Main shaft of a robot-axis servo motor, 20,000 a year. z is from the mounting face, positive toward the pinion.
- Pinion: 1:10 taper, 16 across at z 18, 28 long; Woodruff key 5 × 6.5 at z 32; M10 × 1.25 nut ending at z 58, tightened to 25 N m.
- Seal: 24 across, z 2.5 to 8.5.
- Bearings: 6205, z −16 to −1, circlip in front; 6204, z −146 to −132.
- Brake hub: bore 30, z −36 to −22, 6 × 6 × 12 key centred at −28.5, circlip in front. It is brittle and must not be stretched.
- Rotor core with end plates: bore 30, z −116 to −52, tab 5.9 wide reaching in to radius 13. It can be fitted warm. M30 × 1.5 lock nut, 7 wide, behind.
- Encoder coupling: slot 4 wide, 3.8 deep, in a 16 mm end at z −154.
- Loads: 32 N m; 1390 N radial at z 49.5; 196 N axial; 4000 rpm.

Apart from the keys, everything slides on from one end or the other, so the diameters fall both ways from a 36 mm collar between z −52 and −36. The brake hub stops on its front, the rotor on its rear.

Just behind the pinion the shaft is 16 across. There 1390 N at 33 mm gives 46 N m, or 114 MPa in bending. An 8 mm radius leads up to the 24 mm seal track, so the step hardly concentrates it. The thread relief is worse off: the nut's 15 kN on 8 mm makes 300 MPa, and about 370 with torsion. I therefore take 42CrMo4 bar, already quenched and tempered to 750 MPa yield, and round the relief's corners.

It is turned, then ground on its seats, with reliefs 0.25 deep beside the shoulders for the wheel. The rotor seat is 30.05, for a warm press fit that carries the torque. The hub seat is 29.98, so the hub can be bonded without stretching. The seal track is ground to Ra 0.4, to spare the lip.

The model, in CadQuery:

```python
"""Shaft."""

import math
import cadquery as cq

HOUSING_L = 37
FRONT_L = 18
STACK_L = 58
LEAD_IN = 0.5
Z_FRONT = -HOUSING_L
Z_STACK = Z_FRONT - FRONT_L
Z_REAR = Z_STACK - STACK_L
SEAT = 0.01
BOND = 0.02
PRESS = 0.03
FRONT_BEARING = (25, 52, 15, 33.6)
REAR_BEARING = (20, 47, 14, 28.6)
SEAL_BORE = 24
Z_SEAL = 2.5
Z_FRONT_BEARING, Z_REAR_BEARING = -16, -146  # their rear faces
Z_RETAINER = Z_FRONT_BEARING + FRONT_BEARING[2]
BEARING_CLIP, HUB_CLIP = (23.9, 1.3, 1.2), (28.6, 1.6, 1.5)  # DIN 471, 25 and 30: groove, its width, thickness
CORE_SEAT_D = 30
CORE_PRESS = 0.05
KEYWAY_W = 6
KEYWAY_FLOOR = 12.8
END_PLATE_T = 3
SHAFT_END, TAPER_D, TAPER_FROM, TAPER_L, TAPER = 58, 16, 18, 28, 1 / 10
NOSE_D = 10
NOSE_RELIEF_D = 8
NOSE_RELIEF_W = 2.5
NOSE_RELIEF_R = 0.75
NECK_R, Z_NECK, CENTRE_D = 8, 9.5, 5.5
WOODRUFF = (5, 6.5, 16, 2)  # DIN 6888: width, height, diameter, standing proud
WOODRUFF_SEAT, Z_WOODRUFF = WOODRUFF[0] - PRESS, TAPER_FROM + TAPER_L / 2  # P9
HUB_SEAT_D, COLLAR_D, Z_COLLAR, Z_THREAD_END, REAR_SHOULDER_D = 30, 36, -36, -124.5, 25
TAIL_D, Z_TAIL, DRIVE_SLOT, DRIVE_DEPTH = 16, -154, 4, 3.8
RELIEF_W, RELIEF_DEPTH = 2, 0.25
HUB_KEY, HUB_KEY_DEPTH, Z_HUB_KEY = (6, 6, 12), 3.5, -28.5  # DIN 6885 A
HUB_L = 14
SLOT_LEAD_IN = 0.4


def tan(degrees):
    return math.tan(math.radians(degrees))


def top_plane(y, z):
    """A keyway's floor, facing +y, y above the axis and centred at z."""
    return cq.Plane(origin=(0, y, z), xDir=(1, 0, 0), normal=(0, 1, 0))


Z_TAPER_END = TAPER_FROM + TAPER_L
NECK_L = math.sqrt(NECK_R ** 2 - (NECK_R - (SEAL_BORE - TAPER_D) / 2) ** 2)
Z_CORE = Z_STACK + END_PLATE_T
Z_REAR_SHOULDER = Z_REAR_BEARING + REAR_BEARING[2]
Z_KEYWAY = Z_CORE + 1
FRONT_JOURNAL, REAR_JOURNAL = (FRONT_BEARING[0] + SEAT) / 2, (REAR_BEARING[0] + SEAT) / 2
HUB_SEAT, CORE_SEAT = (HUB_SEAT_D - BOND) / 2, (CORE_SEAT_D + CORE_PRESS) / 2


def taper_r(z):
    return (TAPER_D - (z - TAPER_FROM) * TAPER) / 2


SHAFT_NOSE = [(NOSE_D / 2 - 1, SHAFT_END), (NOSE_D / 2, SHAFT_END - 1), (NOSE_D / 2, Z_TAPER_END), (taper_r(Z_TAPER_END), Z_TAPER_END),
              (TAPER_D / 2, TAPER_FROM), (TAPER_D / 2, Z_NECK + NECK_L)]  # taper 1:10 with M10 x 1.25
SHAFT_FRONT = [(SEAL_BORE / 2, Z_NECK), (SEAL_BORE / 2, Z_SEAL), (FRONT_JOURNAL, Z_SEAL - 1), (FRONT_JOURNAL, Z_FRONT_BEARING), (HUB_SEAT_D / 2 - LEAD_IN, Z_FRONT_BEARING),
               (HUB_SEAT, Z_FRONT_BEARING - 1.5), (HUB_SEAT, Z_COLLAR), (COLLAR_D / 2 - LEAD_IN, Z_COLLAR), (COLLAR_D / 2, Z_COLLAR - LEAD_IN)]
SHAFT_REAR = [(COLLAR_D / 2, Z_CORE + LEAD_IN), (COLLAR_D / 2 - LEAD_IN, Z_CORE), (CORE_SEAT, Z_CORE), (CORE_SEAT, Z_REAR), (CORE_SEAT_D / 2, Z_REAR - 1),
              (CORE_SEAT_D / 2, Z_THREAD_END + 1), (CORE_SEAT_D / 2 - 1, Z_THREAD_END),
              (REAR_SHOULDER_D / 2, Z_THREAD_END), (REAR_SHOULDER_D / 2, Z_REAR_SHOULDER), (REAR_JOURNAL, Z_REAR_SHOULDER), (REAR_JOURNAL, Z_REAR_BEARING),
              (REAR_JOURNAL - LEAD_IN, Z_REAR_BEARING - 1), (TAIL_D / 2, Z_REAR_BEARING - 1), (TAIL_D / 2, Z_TAIL + LEAD_IN), (TAIL_D / 2 - LEAD_IN, Z_TAIL)]
SHAFT_GROOVES = [(BEARING_CLIP[0], Z_RETAINER, BEARING_CLIP[1]), (HUB_CLIP[0], Z_COLLAR + HUB_L, HUB_CLIP[1]),
                 (FRONT_BEARING[0] - 2 * RELIEF_DEPTH, Z_FRONT_BEARING, RELIEF_W),
                 (HUB_SEAT_D - 2 * RELIEF_DEPTH, Z_COLLAR, RELIEF_W), (CORE_SEAT_D - 2 * RELIEF_DEPTH, Z_CORE - RELIEF_W, RELIEF_W),
                 (REAR_BEARING[0] - 2 * RELIEF_DEPTH, Z_REAR_SHOULDER - RELIEF_W, RELIEF_W)]  # diameter, from, width
CENTRE_DEPTH = CENTRE_D / 2 / tan(30)
WOODRUFF_TOP = taper_r(Z_WOODRUFF) + WOODRUFF[3]
WOODRUFF_CENTRE = WOODRUFF_TOP - WOODRUFF[1] + WOODRUFF[2] / 2


def drive_slot():
    """The coupling's slot along y with its lead-in, in a shaft's end that faces -z."""
    half = [(DRIVE_SLOT / 2 + SLOT_LEAD_IN, 0), (DRIVE_SLOT / 2, SLOT_LEAD_IN), (DRIVE_SLOT / 2, DRIVE_DEPTH)]
    return cq.Workplane("XZ").polyline([*half, *[(-x, z) for x, z in half[::-1]]]).close().extrude(TAIL_D, both=True)


shaft = (
    cq.Workplane("XZ")
    .polyline([(0, SHAFT_END - CENTRE_DEPTH), (CENTRE_D / 2, SHAFT_END), *SHAFT_NOSE])
    .radiusArc(SHAFT_FRONT[0], -NECK_R)
    .polyline([*SHAFT_FRONT[1:], *SHAFT_REAR, (CENTRE_D / 2, Z_TAIL), (0, Z_TAIL + CENTRE_DEPTH)], includeCurrent=True)
    .close()
    .revolve(360, (0, 0, 0), (0, 1, 0))
)
for d, z, width in SHAFT_GROOVES:
    shaft = shaft.cut(
        cq.Workplane("XZ").moveTo(d / 2, z).rect(COLLAR_D / 2, width, centered=False).revolve(360, (0, 0, 0), (0, 1, 0))
    )

nose_relief = (  # the thread's relief
    cq.Sketch()
    .push([((NOSE_RELIEF_D + TAPER_D) / 2, Z_TAPER_END + NOSE_RELIEF_W / 2)])
    .rect(TAPER_D, NOSE_RELIEF_W)
    .reset()
    .vertices()
    .fillet(NOSE_RELIEF_R)
)
shaft = shaft.cut(cq.Workplane("XZ").placeSketch(nose_relief).revolve(360, (0, 0, 0), (0, 1, 0)))

shaft = shaft.cut(  # Woodruff seat
    cq.Workplane("YZ").moveTo(WOODRUFF_CENTRE, Z_WOODRUFF).circle(WOODRUFF[2] / 2).extrude(WOODRUFF_SEAT / 2, both=True)
)
shaft = shaft.cut(  # the brake hub's key
    cq.Workplane(top_plane(HUB_SEAT_D / 2 - HUB_KEY_DEPTH, Z_HUB_KEY)).slot2D(HUB_KEY[2], HUB_KEY[0], 90).extrude(HUB_KEY[1])
)
shaft = shaft.cut(  # for the laminations' tabs
    cq.Workplane(top_plane(KEYWAY_FLOOR, (Z_KEYWAY + Z_THREAD_END) / 2))
    .slot2D(Z_KEYWAY - Z_THREAD_END + KEYWAY_W, KEYWAY_W, 90)
    .extrude(KEYWAY_W)
)
shaft = shaft.cut(drive_slot().translate((0, 0, Z_TAIL)))  # drives the encoder

result = shaft
```
